Rubber flaps hang along the front and rear edges of a mower deck. The part presses the rubber against the deck's steel lip, so that it cannot tear out at the screws. Each machine needs two, which makes 1,000 a year.

- The rubber is 560 mm wide and 4 mm thick. It reaches 16 mm above the screws, and its slits begin 22 mm below them.
- Eleven M6 screws stand in a row at a pitch of 51 mm. Their heads are 3.3 mm high.
- When the deck moves, the chassis comes to within 12 mm of the rubber's outer face, and the screw heads must fit in there too.
- Each screw is tightened to about 500 N, enough for the rubber.
- A snagged flap may pull down with 300 N near one screw.
- Hands pass here when the blade is changed, and wet grass sticks to everything.

Between screws the part must press as hard as beside them, so stiffness over 51 mm sets the thickness. I take flat S235, 3 mm thick and 28 wide. Spread over the pitch, 500 N bows it by about 0.01 mm, which the rubber evens out. At a screw hole, 2.1 N m acts on 21.4 × 3² / 6 = 32 mm³, or 66 MPa.

With its screw heads the strip stands 6.3 mm off the rubber, about half of the room. At a friction of 0.5 on both faces, one screw's 500 N holds the 300 N pull before the hole's edge is loaded.

The strip reaches 14 mm below the screws, so 8 mm of whole rubber remain above the slits. It is 540 mm long, 10 mm short of the rubber at each end.

Laser cutting makes outline and eleven 6.6 mm holes in one go. Corners are rounded to 2 mm, and the outline is broken by 0.3 mm for the hands. Powder coat keeps off rust.

CAD program (CadQuery, mm):

```python
"""Clamp strip."""

import cadquery as cq

SHEET = 3
EDGE_BREAK = 0.3  # on large sheet pieces that a hand meets; small ones are tumbled
M6_HOLE = 6.6
FLAP_BOLTS = 11
FLAP_PITCH = 51
STRIP = (540, 28)
FLAP_XS = [(k - FLAP_BOLTS // 2) * FLAP_PITCH for k in range(FLAP_BOLTS)]

result = (
    cq.Workplane("XY")
    .box(*STRIP, SHEET, centered=(True, True, False))
    .edges("|Z")
    .fillet(2)
    .faces("|Z")
    .edges()
    .chamfer(EDGE_BREAK)
    .faces(">Z")
    .workplane(origin=(0, 0, SHEET))
    .pushPoints([(x, 0) for x in FLAP_XS])
    .hole(M6_HOLE)
)
```
